This is the loose, moving part of the outlet valve in an oil-sealed vacuum pump. It sits on a flat iron seat round a vertical 7 mm port, at the bottom of a 14 mm well.

Heights are from the seat. A coil spring, 7 mm outside and of 0.45 mm wire, presses on it from above. With the valve shut, the spring's lower end is at 4 mm and its force is 0.5 N. A fixed pin, 3.7 mm across, ends at 8 mm and must stop the cap after 3 mm of lift. Exhaust passes up around the cap, which must leave more area than the port.

It works twice a turn at 1,440 rpm, in mineral oil and water vapour at up to 90 °C. At standstill it keeps the atmosphere out of a vacuum. Customers replace it, and may drop it in either way up. We need 2,000 a year.

With only 0.5 N to close it, the cap must be soft enough to seal on bare iron. I use FKM, which stands hot oil and water vapour. It is compression-moulded and parted at the waist, so flash stays off both sealing faces.

The disc is 10.4 mm across and 4 mm thick, which leaves a land 1.7 mm wide round the port. Four ribs guide it at 13.6 mm in the 14 mm well; the 0.2 mm a side lets the rubber grow when hot. Between the ribs about 56 mm² stays open, against 38.5 mm² in the port. The valve lifts at 0.5 N / 38.5 mm² = 0.013 N/mm², or 0.13 bar.

Each face has a tapered pilot, 5.8 mm at its root and 1 mm high. The upper one centres the spring, whose bore is 6.1 mm, and meets the pin after 3 mm. The lower one dips into the port with 0.6 mm to spare all round. Both faces are alike, so the cap cannot be fitted wrongly.

The model, in OpenSCAD:

```openscad
// Valve cap. Alike on both sides: one pilot centres the spring, the other dips into the port.

$fn = 96;

WELL_D = 14;
VALVE_T = 4;
VALVE_PILOT = 1;

// A drafted pilot on each side, joined by a core through the cap
module pilots(d, length, draft) {
    tip = d / 2 - length * tan(draft);
    rotate_extrude()
        polygon([
            [0, -length],
            [tip, -length],
            [d / 2, 0],
            [d / 2, VALVE_T],
            [tip, VALVE_T + length],
            [0, VALVE_T + length]
        ]);
}

union() {
    linear_extrude(VALVE_T) {
        circle(5.2);
        for (a = [0 : 90 : 270])  // guide ribs
            rotate(a)
                translate([WELL_D / 2 - 1.4, 0])
                    circle(1.2);
    }
    pilots(5.8, VALVE_PILOT, 20);
}
```
